The front door of a wafer grinder is lifted by an air cylinder at each side. The cylinders stand behind the frame posts, so an arm must reach round each post from door to rod. One design for left and right, 80 a year.

Datum: the door sheet's inner face and the rod's axis. The rod is 12 mm thick, upright, 52.1 mm behind the sheet, with an M6 thread 14 mm deep in its top end. The post, with the door's guide beside it, lies 30 to 94 mm inboard of the rod and reaches 25.1 mm behind the sheet. The door's edge flange, 83 to 85 mm inboard, stands 18.1 mm out from the sheet. Further inboard the door's sheet, 1.9 mm DC01 steel, is free for the arm, from the door's lower edge 35 mm below the arm's middle up to the window 47 mm above it.

The cylinder has a 25 mm piston on 0.6 MPa air. If the door jams, its full 295 N acts on the arm. The door travels 570 mm. Clean, dry air.

A flat cranked plate gets round the post with no bends: S235, 9.53 mm thick, cut by laser. It leaves the door along a 70 mm edge that is welded to a backing plate on the sheet, inboard of the flange. It then turns outward behind the post, with 9 mm between them, and ends round the rod's axis.

The rod pushes upward, so the plate bends across its thickness. The 36 mm wide neck is worst at its start, 97 mm from the rod: 295 × 97 / (36 × 9.53² / 6) = 53 MPa, well under the 235 MPa yield. An 8 mm radius in the inner corner avoids a notch there.

The door sheet is weaker than the arm. The rod stands 52.1 mm behind it, so a jam twists the welded edge with 295 × 52.1 = 15,400 N mm. Shared evenly by the sheet above and below the weld, that would give 7,700 / (70 × 1.9² / 6) = 183 MPa in the bare sheet, and DC01 may yield from 140 MPa: a jam could bend the door for good. So a 5 mm backing plate lies between sheet and arm, and the arm's welded edge stops 5 mm short of the sheet to suit. The door's designer is asked for this plate: S235, 90 × 65 mm, from the arm's inboard end out to the edge flange and from 25 mm below the arm's middle to 40 mm above it, welded to the sheet all round and to the flange. That leaves 7 mm up to the window and 10 mm down to the door's lower edge, room for the weld. A 2 mm bevel clears the bend at the edge flange. The backing plate sees 7,700 / (70 × 5² / 6) = 26 MPa. It passes the twist on to the door's edge flange, which is 20 mm deep with the sheet and could take all of it alone: 15,400 / (1.9 × 20² / 6) = 122 MPa, under the 140 MPa.

A 6.6 mm hole takes the M6 screw into the rod's end. With the screw out, the door comes free of its cylinder.

The plate is the same on both faces, so turned over it serves the other side of the door.

The model, in OpenSCAD:

```openscad
// Door arm.
// Welded to the door's backing plate, it reaches round the post to the cylinder's rod.
// Drawn in its place in the machine: x from the machine's middle, y from its front face.
// The door sheet's inner face is y = 39.9, the rod's axis x = 655, y = 92; z = 0 is the arm's middle.

$fn = 96;

SHEET = 1.9;
BACKING = 5;  // the door's backing plate, between its sheet and the arm
FRONT_DOOR_Y = 38;
POST_CAP = 9.53;
DOOR_CYLINDER = [655, 92];
M6_CLEAR = 6.6;
eps = 0.01;

function unit(v) = v / norm(v);

// Points of one corner [x, y, radius], rounded between its neighbours
function corner(before, here, after) =
    let (
        p = [here[0], here[1]],
        r = here[2],
        a = unit([before[0], before[1]] - p),
        b = unit([after[0], after[1]] - p),
        half = acos(a * b) / 2,
        centre = p + unit(a + b) * r / sin(half),
        from = p + a * r / tan(half) - centre,
        start = atan2(from[1], from[0]),
        sweep = (180 - 2 * half) * sign(a[1] * b[0] - a[0] * b[1]),
        steps = ceil(abs(sweep) * $fn / 360)
    )
    r == 0 ? [p] : [
        for (i = [0 : steps])
            let (t = start + sweep * i / steps)
            centre + r * [cos(t), sin(t)]
    ];

module outline(points) {
    n = len(points);
    polygon([
        for (i = [0 : n - 1])
            each corner(points[(i + n - 1) % n], points[i], points[(i + 1) % n])
    ]);
}

module door_arm() {
    x = DOOR_CYLINDER[0];
    y = DOOR_CYLINDER[1];
    difference() {
        linear_extrude(POST_CAP, center = true)
            outline([
                [480, FRONT_DOOR_Y + SHEET + BACKING, 0],
                [550, FRONT_DOOR_Y + SHEET + BACKING, 0],
                [550, y - 18, 8],
                [x + 18, y - 18, 8],
                [x + 18, y + 18, 8],
                [540, y + 18, 20],
                [480, y - 30, 20]
            ]);
        translate([x, y, 0])
            cylinder(d = M6_CLEAR, h = POST_CAP + 2 * eps, center = true);
    }
}

door_arm();
```
